At each end of a carrier's deck, a flat border must join the sloping end cover to the rubber mat; that makes 120 a year. Measured from the deck's centre, the mat's edges lie at x ±739 and y ±1,164. Its corners are clipped from y ±814 at 17° to the long side and rounded at 60 mm. The mat rests on a 2 mm underlay that ends 13.5 mm inside the mat's edge. The end cover is 1.9 mm sheet steel, and its top edge runs 22 mm outside the mat's edge, at deck height. The side covers' borders take over at about y ±816. The steel deck below ends 4 mm inside the mat's edge. Dies stand on the mat, but people will step on the border.

The border follows a straight end, two rounded corners and two slanted sides. A flange can't be folded round those corners in one piece with the cover, so the border is a separate flat U, laser-cut from 1.9 mm DC01 and welded to the cover's top edge. The same steel and thickness as the cover suit that weld.

It is 34 mm wide: 22 mm shows outside the mat and 12 mm runs on beneath it. That leaves 1.5 mm to the underlay, which therefore sits between the borders and can't wander. At 1.9 mm beside 2 mm of underlay, the mat passes over without a ridge.

The outer corners have a radius of 55 mm and the inner ones 48 mm. Both legs end at y 818.8, a few millimetres short of the side covers' borders. Its inner 8 mm lie on the deck and its outer edge hangs on the cover, so a foot bends only the 26 mm between, and it needs no stiffening. One shape serves both ends, turned round.

CAD program (FreeCAD, mm):

```python
"""Fascia rim."""

import FreeCAD as App
import Part
from FreeCAD import Vector
from math import radians, tan

SHEET = 1.9
SEAM = 1.5  # gap between two covers
MAT_X, MAT_Y, MAT_SHOULDER = 739, 1164, 814
CORNER_ANGLE, CORNER_R = 17, 60
RIM = 22
RIM_INSET = 12
SIDE_X = 797
BROW_Y = 1286


def plan(half_width, half_length, shoulder, angle, end_r, grow=0):
    """A sheet in the mat's outline with its four clipped corners, grown outward, or inward if grow is negative."""
    x, y = half_width + grow, half_length + grow
    knee = shoulder + grow * tan(radians(angle / 2))
    tip = x - (y - knee) * tan(radians(angle))
    points = [(tip, -y), (x, -knee), (x, knee), (tip, y), (-tip, y), (-x, knee), (-x, -knee), (-tip, -y)]
    outline = Part.makePolygon([Vector(px, py, 0) for px, py in points + points[:1]])
    sheet = Part.Face(outline).extrude(Vector(0, 0, SHEET))
    ends = [
        e for e in sheet.Edges
        if abs(e.CenterOfMass.z - SHEET / 2) < 0.01 and abs(e.CenterOfMass.y) > y - 1
    ]
    return sheet.makeFillet(end_r, ends)


def deck_plan(grow=0, end_r=CORNER_R):
    return plan(MAT_X, MAT_Y, MAT_SHOULDER, CORNER_ANGLE, end_r, grow)


RIM_SHOULDER = MAT_SHOULDER + RIM * tan(radians(CORNER_ANGLE / 2))


def make_rim():
    """The flat top of the end cover at either end, welded to the cover's top edge and ground flush."""
    rim = deck_plan(RIM, CORNER_R - 5)
    rim = rim.cut(deck_plan(-RIM_INSET, CORNER_R - RIM_INSET))
    end = Part.makeBox(2 * SIDE_X, BROW_Y, SHEET, Vector(-SIDE_X, -RIM_SHOULDER - SEAM - BROW_Y, 0))
    return rim.common(end).removeSplitter()


result = make_rim()
Part.show(result)
```
